An operator needs to see on top of a valve's wiring box which coil is energised. The lamp sits deep inside on a circuit board, and this part brings its light to the surface. Heights are in mm from the floor of a round seat in the lid.

- The seat is 7.3 in diameter at its floor and widens upward. The lid's surface is about 1 above the floor.
- A 3.2 hole goes down through the floor, its centre 1.6 from the seat's centre.
- The board's upper face is at -30.8. The lamp needs 2 of height above it.
- Water must not enter through the seat.
- Surroundings reach 85 °C beside the lamp, with some oil mist.
- Two per valve, 40,000 a year.

One clear moulding does both jobs: a disc that fills the seat and a light pipe that reaches down to the lamp. Polycarbonate stands 85 °C and knocks from outside. Its weak spot is the oil mist: warm oil can craze it where moulding or bonding has left stress. Lenses bonded into lids must therefore still be tried at 85 °C with the valve's oil on them before the material is settled.

The disc is 7 mm in diameter, 1 mm thick at the edge and 1.4 mm in the middle, so its dome stands slightly above the lid. It is bonded to the seat's floor, which also seals it.

The pipe is 3 mm in diameter at the disc and 28.5 mm long, and ends 2.3 mm above the board, just clear of the lamp. A draft of 0.6° lets this long, thin core leave the mould and narrows the tip to 2.4 mm.

Since the hole is off centre in the seat, so is the pipe, and the lens can only go in one way round. The price is a narrow bond: beside the hole only about 0.3 mm of floor remains under the disc, so the adhesive must be laid with care there.

The model, in build123d:

```python
"""Lens."""

from build123d import *

LENS_AT = (26, -7)
LENS_D = 7
LENS_T = 1
LAMP_AT = (25.5, -5.5)
PIPE_D = 3
PIPE_L = 28.5


def drafted(plane, length, degrees, mode=Mode.ADD):
    """Extrudes the last sketch from its plane, with walls that lean inward."""
    for prism in extrude(amount=length, mode=Mode.PRIVATE).solids():
        walls = prism.faces() - prism.faces().filter_by(plane)
        add(prism.draft(walls, plane if length > 0 else -plane, degrees), mode=mode)


with BuildPart() as lens:
    with BuildSketch(Plane.XZ):
        with BuildLine():
            side = Polyline((0, LENS_T + 0.4), (0, 0), (LENS_D / 2, 0), (LENS_D / 2, LENS_T))
            TangentArc(side @ 0, side @ 1, tangent=(1, 0))
        make_face()
    revolve(axis=Axis.Z)
    with BuildSketch(), Locations(Vector(LAMP_AT) - Vector(LENS_AT)):
        Circle(PIPE_D / 2)
    drafted(Plane.XY, -PIPE_L, 0.6)

result = lens.part
```
